At the rear end of a robot's forearm, this gear drives the 17 mm shaft that turns the load. Its pinion has 33 teeth of module 2, 16 mm wide, on a parallel axis 70 mm away. Taking the shaft's end as zero and inwards as positive, the pinion's teeth lie between -5 and 11 mm. An outer tube shaft with a 30 mm bore begins at 12 mm. Inside it, at 22 mm, is the face of the bearing that the gear must hold in place, 17 × 30 mm. The shaft has a 5 × 5 × 20 key and an M5 thread in its end. Peak torque is 29 N m, at 2,870 rpm, in grease. 300 are needed yearly.

The centre distance leaves 37 teeth, with a tip diameter of 78 mm. They run from -5 to 10 mm, which keeps 2 mm between the gear's disc and the tube shaft.

The bearing sits 10 mm inside the tube, so the hub has to follow it in. It is 28 mm in diameter, with 1 mm of room all round, and ends in a 24 mm nose that presses on the inner ring but stays off the outer one. At the other end, a recess 4 mm deep takes the end washer. The bore overhangs the shaft by 1 mm, so the screw clamps the gear and not just the shaft's end.

With a tooth force of 29 / 0.037 = 784 N and a load factor of 2, the flanks see about 820 MPa; case-hardened 16MnCr5 bears 1,470. The key bears about 85 MPa. The gear is turned, broached and hobbed, then hardened and ground in the bore.

The model, in FreeCAD:

```python
"""Tool wheel."""

import FreeCAD as App
import Part
from FreeCAD import Vector
import math


def polar(r, angle):
    return Vector(r * math.cos(math.radians(angle)), r * math.sin(math.radians(angle)), 0)


LEAD_IN = 0.6
ROOT_RADIUS = 0.8
BACKLASH = 0.1
TOOL_WHEEL = dict(module=2, teeth=37, z0=-5, z1=10)
CORE_BEARING = dict(d=17, od=30, w=7)
CORE_KEY = dict(w=5, h=5, length=20, in_shaft=3, in_hub=2.3, form="B")  # DIN 6885; form A has round ends, B square ones
SMALL_MITRE = dict(module=2.5, teeth=20, face=11, bore=17, front=20, back=28, hub=28, step=26, mount=43)  # the bevel gear on the shaft's other end, where the bearing sits equally far in; lengths from its cone's apex; mount: the bearing's face
END_GAP = 1
CORE_TIP = SMALL_MITRE["front"] + END_GAP
CORE_SEAT = SMALL_MITRE["mount"] - CORE_TIP
ORIGIN = Vector(0, 0, 0)
AXIS = Vector(0, 0, 1)


def outline(points):
    """A face in the XZ plane through (x, z) or (x, z, corner radius)."""
    corners = [Vector(p[0], 0, p[1]) for p in points]
    radii = [p[2] if len(p) > 2 else 0 for p in points]
    arcs = []
    for k, (corner, r) in enumerate(zip(corners, radii)):
        if not r:
            arcs.append([corner])
            continue
        a = (corners[k - 1] - corner).normalize()
        b = (corners[(k + 1) % len(corners)] - corner).normalize()
        half = a.getAngle(b) / 2
        middle = (a + b).normalize()
        arcs.append([corner + a * (r / math.tan(half)),
                     corner + middle * (r / math.sin(half) - r),
                     corner + b * (r / math.tan(half))])
    edges = []
    for arc, following in zip(arcs, arcs[1:] + arcs[:1]):
        if len(arc) > 1:
            edges.append(Part.Arc(*arc).toShape())
        edges.append(Part.makeLine(arc[-1], following[0]))
    return Part.Face(Part.Wire(edges))


def turned(profile):
    """Revolves a profile of (radius, z) or (radius, z, corner radius)."""
    return outline(profile).revolve(ORIGIN, AXIS, 360)


def stepped(z0, outside, inside, edge=LEAD_IN, root=0):
    """The profile of a turned piece from z0 up: steps (diameter, up to z) outside and inside, with its edges chamfered, and a radius at the root of its shoulders."""
    def side(steps):
        starts = [z0] + [z for _, z in steps]
        return [(d / 2, z) for (d, end), start in zip(steps, starts) for z in (start, end)]
    corners = [Vector(x, z, 0) for x, z in side(outside) + side(inside)[::-1]]
    profile = []
    for k, corner in enumerate(corners):
        a, b = corners[k - 1] - corner, corners[(k + 1) % len(corners)] - corner
        turn = b.cross(a).z
        broken = corner.x > 0 and turn > 0 and min(a.Length, b.Length) > 2.6 * edge > 0
        points = [corner + a.normalize() * edge, corner + b.normalize() * edge] if broken else [corner]
        radius = [root] if root and turn < 0 else []
        profile += [(round(p.x, 4), round(p.y, 4), *radius) for p in points]
    return profile


def keyway(key, bore, z0, z1):
    return Part.makeBox(bore / 2 + key["in_hub"], key["w"], z1 - z0, Vector(0, -key["w"] / 2, z0))


def tooth_gap(module, teeth, backlash):
    """The space between two involute teeth of 20 degrees, about the X axis."""
    involute = lambda angle: math.tan(angle) - angle
    pitch = module * teeth / 2
    base, root, tip = pitch * math.cos(math.radians(20)), pitch - 1.25 * module, pitch + 1.15 * module
    start = max(base, root)
    half = lambda r: math.degrees(math.pi / 2 / teeth + backlash / 2 / pitch - involute(math.radians(20)) + involute(math.acos(base / r)))
    flank = [polar(r, half(r)) for r in (start, pitch, tip)]
    other, foot = [Vector(p.x, -p.y, 0) for p in flank], polar(root, half(start))
    floor = [other[0], *([Vector(foot.x, -foot.y, 0), foot] if root < base else []), flank[0]]
    return Part.Wire([Part.Arc(*flank).toShape(), Part.makeLine(flank[-1], other[-1]), Part.Arc(*other[::-1]).toShape(),
                      *[Part.makeLine(a, b) for a, b in zip(floor, floor[1:])]])


def tip_diameter(gear):
    return gear["module"] * (gear["teeth"] + 2)


def hobbed(blank, gear):
    face = Part.Face(tooth_gap(gear["module"], gear["teeth"], BACKLASH))
    gap = face.translated(Vector(0, 0, gear["z0"])).extrude(Vector(0, 0, gear["z1"] - gear["z0"]))
    return blank.cut([gap.rotated(ORIGIN, AXIS, 360 * (k + 0.5) / gear["teeth"]) for k in range(gear["teeth"])])


TOOL_WHEEL_PROFILE = stepped(TOOL_WHEEL["z0"], [(tip_diameter(TOOL_WHEEL), TOOL_WHEEL["z1"]), (28, CORE_SEAT - 1), (24, CORE_SEAT)], [(24, -END_GAP), (CORE_BEARING["d"], CORE_SEAT)], root=ROOT_RADIUS)
profile = TOOL_WHEEL_PROFILE
gear = TOOL_WHEEL
key = CORE_KEY
bore = CORE_BEARING["d"]

# The seam of the blank lies in a tooth gap and in the keyway
wheel = turned(profile).rotated(ORIGIN, AXIS, 180 / gear["teeth"])
wheel = hobbed(wheel, gear)
wheel = wheel.cut(keyway(key, bore, min(z for _, z, *_ in profile), max(z for _, z, *_ in profile)))

result = wheel
Part.show(result)
```
